- Closes the rear of a robot's arch-shaped head and carries two push buttons.
- Datum: the middle of a metal crossbar's rear face. Heights run along the head's lean of 15 degrees, depths rearward at right angles to it.
- Crossbar: M4 threads at x ±100, height 0, depth 0.
- Front cover: screw bosses at x ±96, height -77, depth -20.
- Crown cover: its rear edge is at depth 27 level with the uprights' tops, and slopes to depth 28.5 at height 50.
- Uprights: tops at height -102, from x 213 to 246, rear face at depth 47.
- Emergency stop: 16 mm body, seat at height 40, depth 46, axis tilted 30 degrees rearward from the lean. It gets slapped hard.
- Brake release: 12 mm body at height -62, in the rear face.
- Visible from all sides behind. 3,000 a year.

This is a visible double-curved cover with deep fixing points, so it is moulded in white ABS with a 2.5 mm wall. The mould opens straight front to back.

The crossbar lies 47 mm in from the rear face and the front cover's bosses 67 mm. Four drafted wells reach down to them, each with a 3 mm floor. The screws can then be short, and their heads are out of sight.

The stop button sits on a round boss at the top edge. The boss's flanks spread by 10 degrees towards the crown, so it leaves the mould without a slide. Its 16.2 mm hole runs at an angle to the opening direction and is drilled in a jig. The release button's 12.2 mm hole lies along that direction and is moulded.

Against slaps, four ribs stiffen the rear wall, two upright and two across. They stand 26 mm either side of the release button.

The model, in CadQuery:

```python
"""Head back. x runs across, y (v) up along the lean, z (n) forward; the brief's datum lies at (0, 1267, -38)."""

import math
import cadquery as cq

SIDES = (1, -1)  # right and left, as seen from the front
CLEAR = {3: 3.4, 4: 4.5, 5: 5.5, 6: 6.6}  # clearance holes, ISO 273 medium
SEAM = 0.4  # gap between covers
WALL = 3  # floor of the screw wells
HEAD_WALL = 2.5  # wall of this cover


def sin(degrees):
    return math.sin(math.radians(degrees))


def cos(degrees):
    return math.cos(math.radians(degrees))


def tan(degrees):
    return math.tan(math.radians(degrees))


LOOP_IN = 213
LOOP_OUT = 246
BACK_N, LOOP_N = -65, -85  # where the back rounds off, the back
HIGH_SEAM = 1165
ARCH_BOW = 1000
NAPE = [(BACK_N + 1, LOOP_OUT, 1318, 81), (-75, 243, 1309, 77), (-82, 236.5, 1297, 70), (LOOP_N, 227, 1285, 60)]
ARCH_V, CHIN_V = 1249, 1147  # top of the openings beside the head, bottom of the head
HEAD_HALF = (138, 101)  # at those two heights
HOOP = dict(deep=20, n=-28, v=1267)  # aluminium core of the arch
NAPE_SCREWS = [(s * 100, HOOP["v"]) for s in SIDES]
CHIN_SCREWS = [(s * 96, 1190) for s in SIDES]
STOP_BOSS = dict(v=1307, n=-84, tilt=30, r=16, ribs=26)  # the stop button stands behind the crown, above any load; tilt: back from v
RELEASE_V = 1205  # brake release button, in the back of the head


def block(x=(-600, 600), y=(-600, 1600), z=(-600, 1600)):
    return cq.Workplane(origin=(x[0], y[0], z[0])).box(x[1] - x[0], y[1] - y[0], z[1] - z[0], centered=False)


def prism(points, plane, start, end):
    """A polygon of that plane, drawn out along its normal."""
    return cq.Workplane(plane).workplane(offset=start).polyline(points).close().extrude(end - start)


def cone(d, height, at, way, draft=1.0):
    """A boss or core pin, d across at its tip, that grows from there along way."""
    return cq.Solid.makeCone(d / 2, d / 2 + height * tan(draft), height, cq.Vector(*at), cq.Vector(*way))


def rounded(points, z=0):
    """A closed outline through (x, y) or (x, y, corner radius); the first corner is sharp."""
    outline = cq.Workplane(origin=(0, 0, z)).moveTo(*points[0][:2])
    for before, here, after in zip(points, points[1:], points[2:] + points[:1]):
        p = cq.Vector(*here[:2])
        if len(here) < 3:
            outline = outline.lineTo(p.x, p.y)
            continue
        a, b = ((cq.Vector(*q[:2]) - p).normalized() for q in (before, after))
        r, half = here[2], a.getAngle(b) / 2
        start, end = (p + side * (r / math.tan(half)) for side in (a, b))
        middle = p + (a + b).normalized() * (r / math.sin(half) - r)
        outline = outline.lineTo(start.x, start.y).threePointArc((middle.x, middle.y), (end.x, end.y))
    return outline.close().val()


def both_sides(half):
    """The whole of an outline whose right half is given."""
    return half + [(-p[0], *p[1:]) for p in reversed(half)]


def arch(n, half, top, top_r, inset=0):
    """The outline of the arch at one depth; its legs run on below the seam.

    Straight sides, a bowed nose and tail, and round corners between them."""
    ends = []
    for way, y, r in ((-1, HIGH_SEAM - 160, 60), (1, top, top_r)):
        turn = math.degrees(math.asin((half - r) / (ARCH_BOW - r)))
        centre_y = y - way * (ARCH_BOW - (ARCH_BOW - r) * cos(turn))
        corner = [(way * (half - r + (r - inset) * sin(a)), centre_y + way * (r - inset) * cos(a)) for a in (90, 45 + turn / 2, turn)]
        ends.append(corner + [(0, y - way * inset)] + [(-p[0], p[1]) for p in reversed(corner)])
    nose, tail = ends
    return (
        cq.Workplane(origin=(0, 0, n))
        .moveTo(*nose[0])
        .threePointArc(nose[1], nose[2])
        .threePointArc(nose[3], nose[4])
        .threePointArc(nose[5], nose[6])
        .lineTo(*tail[0])
        .threePointArc(tail[1], tail[2])
        .threePointArc(tail[3], tail[4])
        .threePointArc(tail[5], tail[6])
        .close()
        .val()
    )


def head_opening(rows, grow=0):
    """The opening under the arch and round the head. Rows: n, how much wider it is there."""
    def outline(n, g):
        slope = (HEAD_HALF[0] - HEAD_HALF[1]) / (ARCH_V - CHIN_V)
        shift = g * (math.hypot(1, slope) - slope)
        half = [(LOOP_IN + g, 900), (LOOP_IN + g, ARCH_V + g, 50 + g), (HEAD_HALF[0] - shift, ARCH_V + g, 13 + g), (HEAD_HALF[1] - shift, CHIN_V + g, 28 - g)]
        return rounded(both_sides(half), n)

    return cq.Solid.makeLoft([outline(n, g + grow) for n, g in rows], True)


def under_seam():
    """The arch's legs below the upper seam, with draft for a core that leaves along n."""
    below = prism([(HIGH_SEAM + SEAM / 2 + k * tan(0.6), LOOP_N + k) for k in (-150, 150)] + [(800, LOOP_N + 150), (800, LOOP_N - 150)], "YZ", -400, 400)
    return below.cut(block((-170, 170)))


def behind_crown(gap=0):
    """All that lies behind the crown, whose edges have draft."""
    return prism([(v, BACK_N - gap - (v - HIGH_SEAM) * tan(0.55)) for v in (800, 1500)] + [(1500, -250), (800, -250)], "YZ", -400, 400)


HOOP_FRONT, HOOP_BACK = HOOP["n"] + HOOP["deep"] / 2, HOOP["n"] - HOOP["deep"] / 2
NAPE_WELLS = [(*p, HOOP_BACK) for p in NAPE_SCREWS] + [(*p, HOOP_FRONT) for p in CHIN_SCREWS]
STOP_SEAT = cq.Plane((0, STOP_BOSS["v"], STOP_BOSS["n"]), (1, 0, 0), (0, cos(STOP_BOSS["tilt"]), -sin(STOP_BOSS["tilt"])))


def stop_boss(rows):
    """Round below the stop button; its flanks spread toward the crown, so that it leaves the mould along n. Rows: depth under the seat, radius."""
    def outline(depth, r):
        spread, reach = 10, 22
        arc = [(r * sin(a), r * cos(a)) for a in (spread - 90, 0, 90 - spread)]
        ends = [(s * (r / cos(spread) + reach * tan(spread)), -reach) for s in SIDES]
        seat = cq.Workplane(STOP_SEAT).workplane(offset=-depth)
        return seat.moveTo(*arc[0]).threePointArc(arc[1], arc[2]).lineTo(*ends[0]).lineTo(*ends[1]).close().val()

    return cq.Workplane(obj=cq.Solid.makeLoft([outline(*row) for row in rows], True))


def web(at):
    return [(at - 0.8, LOOP_N), (at + 0.8, LOOP_N), (at + 0.6, BACK_N - 3), (at - 0.6, BACK_N - 3)]


t, r, ribs = HEAD_WALL, STOP_BOSS["r"], STOP_BOSS["ribs"]
bevel = [(LOOP_N - 2, 5), (LOOP_N + 3, 0.3), (BACK_N + 3, -0.05)]
skin = cq.Workplane(obj=cq.Solid.makeLoft([arch(*row) for row in NAPE])).cut(head_opening(bevel))
skin = skin.union(stop_boss([(0, r - 1), (1, r), (30, r + 2)]).intersect(block(z=(-200, BACK_N))))

inner = [(BACK_N + 1.5, 2.6), (-73.8, 2.2), (-79.9, 1.4), (LOOP_N + t, 0.6)]
room = cq.Workplane(obj=cq.Solid.makeLoft([arch(n, *row[1:], inset=inset) for row, (n, inset) in zip(NAPE, inner)]))
room = room.cut(head_opening([(n + 1, g) for n, g in bevel], t)).union(stop_boss([(t, r - t), (30, r + 2 - t)]))
# four ribs bear a blow on the stop button
for s in SIDES:
    room = room.cut(prism(web(RELEASE_V + s * ribs), "YZ", -150, 150))
for s in SIDES:
    room = room.cut(prism(web(s * ribs), "XZ", -1400, -1100))

ahead = block((-390, 390), (810, 1490), (LOOP_N, 100)).cut(behind_crown(SEAM))
shell = skin.cut(room.union(ahead)).cut(under_seam())

# screw wells
for x, v, n in NAPE_WELLS:
    shell = (
        shell.union(cone(12.5, n - LOOP_N - 1, (x, v, n), (0, 0, -1)))
        .cut(cone(8.6, 80, (x, v, n - WALL), (0, 0, -1)))
        .cut(cone(CLEAR[4], 6, (x, v, n - WALL - 1), (0, 0, 1)))
    )

# holes for the brake release and stop buttons
shell = shell.cut(cone(12.2, 6, (0, RELEASE_V, LOOP_N - 1), (0, 0, 1)))
shell = shell.cut(cq.Workplane(STOP_SEAT).circle(16.2 / 2).extrude(WALL + 1, both=True))

result = shell
```
